We need 300 push rods a year for the nitrogen strut of a robot's shoulder. Gas at 170 bar acts on the rod's section alone and must push with at least 30 kN; the peak is 360 bar. The inner end sits in a piston, in a seat 30 mm across and 4 mm deep, and is held by an M16 screw. The outer end is pressed into an eye's socket, 36 mm across and 32 mm deep. The two seat floors are 438.5 mm apart. Seals, bush and wiper come in standard rod sizes, and are pushed on over the outer end before the eye is fitted. The rod strokes at up to 0.4 m/s, under a bellows in a dusty shop.

The force sets the diameter: √(4 × 30,000 / (π × 17)) = 47.4 mm, so the next standard size, 50 mm, which gives 33 kN.

Hardened and ground shaft stock already has the surface that seals need. It is sawn to length, only its ends are turned, and 10 µm of hard chrome guards it against rust.

The inner tip is 4.3 mm long for a 4 mm seat, so it bottoms and the screw clamps end to end. The M16 thread is 26 mm deep. The outer spigot is 0.06 mm over its socket and 32.5 mm long, so thrust passes through its end face: 36 MPa × 1,963 mm² = 71 kN, or 78 MPa on that face. Behind the spigot a 20° cone, 5.5 mm long, drops to 46 mm, so the seal lips ride up without being cut.

The model, in CadQuery:

```python
"""Balancer rod."""

import cadquery as cq

SHOULDER_OUT, SHOULDER_UP = 400, 775
PLAY = 0.04
TIGHT = 0.02  # goes onto a pressed shaft
PITCH = {3: 0.5, 4: 0.7, 5: 0.8, 6: 1, 8: 1.25, 10: 1.5, 12: 1.75, 16: 2, 20: 2.5}
TAP_DRILL = {3: 2.5, 4: 3.3, 5: 4.2, 6: 5, 8: 6.8, 10: 8.5, 12: 10.2, 16: 14, 20: 17.5}
POINT = 0.3  # a drill's point, as a part of its diameter

SHOULDER = cq.Vector(SHOULDER_OUT, 0, SHOULDER_UP)
CRANK, BALANCER_Y = 215, -245
PIVOT = cq.Vector(-198, BALANCER_Y, 626)
CRANK_AT = SHOULDER + cq.Vector(CRANK, BALANCER_Y, 0)
BALANCER_LENGTH = (CRANK_AT - PIVOT).Length
BARREL_END = 344
ROD_D = 50
ROD_NECK = 96
ROD_SOCKET = 32
ROD_SPIGOT = 36

PISTON_AT = BARREL_END - 40
PISTON_LENGTH = 24
ROD_TIP = 30
ROD_TIP_LENGTH = 4
PISTON_SCREW = (16, 35)
ROD_AT = PISTON_AT + PISTON_LENGTH - ROD_TIP_LENGTH
ROD_LENGTH = round(BALANCER_LENGTH - ROD_NECK + ROD_SOCKET - ROD_AT, 1)
ROD_SHOULDER, ROD_LEAD = ROD_LENGTH - ROD_SOCKET - 0.5, (2, 5.5)  # the seals go on over 20 degrees

tip_r = (ROD_TIP - PLAY) / 2
tip_end = ROD_TIP_LENGTH + 0.3
rod_r = ROD_D / 2
spigot_r = (ROD_SPIGOT + 3 * TIGHT) / 2

rod = (
    cq.Workplane("XZ")
    .polyline([
        (0, 0),
        (tip_r - 0.5, 0),
        (tip_r, 0.5),
        (tip_r, tip_end),
        (rod_r - 2, tip_end),
        (rod_r, tip_end + 2),
        (rod_r, ROD_SHOULDER - ROD_LEAD[1]),
        (rod_r - ROD_LEAD[0], ROD_SHOULDER),
        (spigot_r, ROD_SHOULDER),
        (spigot_r, ROD_LENGTH - 1),
        (spigot_r - 1, ROD_LENGTH),
        (0, ROD_LENGTH),
    ])
    .close()
    .revolve(360, (0, 0, 0), (0, 1, 0))
)

# Tapped hole for the piston screw, up from the tip
thread = PISTON_SCREW[0]
thread_depth = 26
drill = TAP_DRILL[thread]
depth = thread_depth + 3 * PITCH[thread]
screw_hole = (
    cq.Workplane("XZ")
    .polyline([
        (0, -0.5),
        (thread / 2, -0.5),
        (thread / 2, thread_depth),
        (drill / 2, thread_depth),
        (drill / 2, depth),
        (0, depth + POINT * drill),
    ])
    .close()
    .revolve(360, (0, 0, 0), (0, 1, 0))
)

result = rod.cut(screw_hole)
```
